Two sheet metal lobes, 1.9 mm thick, cover the ram drives at the top of a press brake. The piece between them is still missing. It joins them into one hood and hides the ram's upper edge, which travels between 2,070 and 2,220 mm above the floor.

Forward and back count from the bend line:

- Lobes: 510 apart. Their inner walls are flat from 50 to 158 forward, then chamfered to the front at 183. Their tops are at 2,440 high and end 203 back; their lower ends are at 1,598 high.
- Ram: front face 25.4 forward. Nothing may touch it.
- Belt cover: begins 206 back.
- Name plate: 380 x 114, on the front, its middle at 2,150 high.

The hood is lifted off by an eye in each lobe, so this piece holds the lobes together in the air. Otherwise it carries only the name plate. Build rate is 60 machines a year, one piece each.

Top, front and underside come from one sheet with two folds, so only its ends need joining. It is 1.9 mm DC01 like the lobes: equal thicknesses weld well, and the tops lie flush at 2,440. Laser cutting and folding need no tool of their own, which suits 60 a year. The hood is powder coated after welding.

The front stands 125 mm ahead of the bend line. There its ends meet the flat part of the lobes' walls, 33 mm behind the chamfers, and it clears the ram by 98 mm. It is 584 high and flat, with ample room for the name plate. Its lower edge, at 1,856, is 214 mm below the lowest position of the ram's upper edge.

The underside is folded back 75 mm, to where the lobes' walls end. This stiffens the lower edge and still leaves 25 mm to the moving ram. The top runs back 328 mm, level with the lobes' tops and 3 mm short of the belt cover.

CAD program (CadQuery, mm):

```python
"""Hood middle. The origin is halfway along its lower front edge, 125 ahead of the bend line and 1856 above the floor; y points back, z up."""

import cadquery as cq

SKIN = 1.9
HOOD_Z1 = 2440
LOBE_X = 255
LOBE_REAR = 205
LOBE_INNER = -50
MIDDLE_Y, MIDDLE_Z = -125, 1856

h = HOOD_Z1 - MIDDLE_Z
top = LOBE_REAR - SKIN - MIDDLE_Y
bottom = LOBE_INNER - MIDDLE_Y
bend = 2 * SKIN  # outside radius; the inside radius is one thickness

middle = (
    cq.Workplane("YZ")
    .moveTo(top, h)
    .lineTo(bend, h)
    .tangentArcPoint((0, h - bend), relative=False)
    .lineTo(0, bend)
    .tangentArcPoint((bend, 0), relative=False)
    .lineTo(bottom, 0)
    .lineTo(bottom, SKIN)
    .lineTo(bend, SKIN)
    .tangentArcPoint((SKIN, bend), relative=False)
    .lineTo(SKIN, h - bend)
    .tangentArcPoint((bend, h - SKIN), relative=False)
    .lineTo(top, h - SKIN)
    .close()
    .extrude(LOBE_X, both=True)
)

result = middle
```
